A small pressure tank feeds glue to a bench machine. This part is its upright wall, and the tank stands on the wall's lower edge, which is the datum.

- Relief pressure: 0.69 MPa; pressure test at 1.04 MPa.
- Top: a steel ring, 146 mm outside, 120 mm bore and 9 mm thick, is welded on flush with the wall's outside.
- Lid: reaches 3 mm down into that ring.
- Bottom: a plate 8 mm thick, its underside at 6 mm, cut to suit the bore and welded in.
- Liner: 118 mm across and 294 mm tall, stands on the plate and must not touch the lid.
- Three pairs of lugs, 34 mm high and centred at 248 mm, are welded outside. Each pair takes 5.1 kN upward in the test, 88 mm from the axis.
- 300 a year.

A length of mild steel tube needs no rolling and no seam of our own. It is sawn square, welded to its neighbours and coated afterwards.

The top ring fixes the outside at 146 mm. Pressure alone asks for little wall: at 4 mm the hoop stress in the test is 1.04 × 142/8 = 18 MPa. The lugs and welds ask for more. Each pair pulls 15 mm outside the wall, a moment of 5.1 kN × 15 mm = 77 N·m, and the wall must also take welds at both ends without burning through. I choose 4 mm, which leaves a 138 mm bore.

The liner sets the length. It stands on the plate at 14 mm and ends at 308 mm. With a shell of 304 mm, the lid's lowest face lies at 304 + 9 − 3 = 310 mm and clears the liner by 2 mm.

The model, in OpenSCAD:

```openscad
// Tank shell.

$fn = 192;

TANK_D = 146;
TANK_WALL = 4;
SHELL_H = 304;

linear_extrude(height = SHELL_H)
    difference() {
        circle(d = TANK_D);
        circle(d = TANK_D - 2 * TANK_WALL);
    }
```
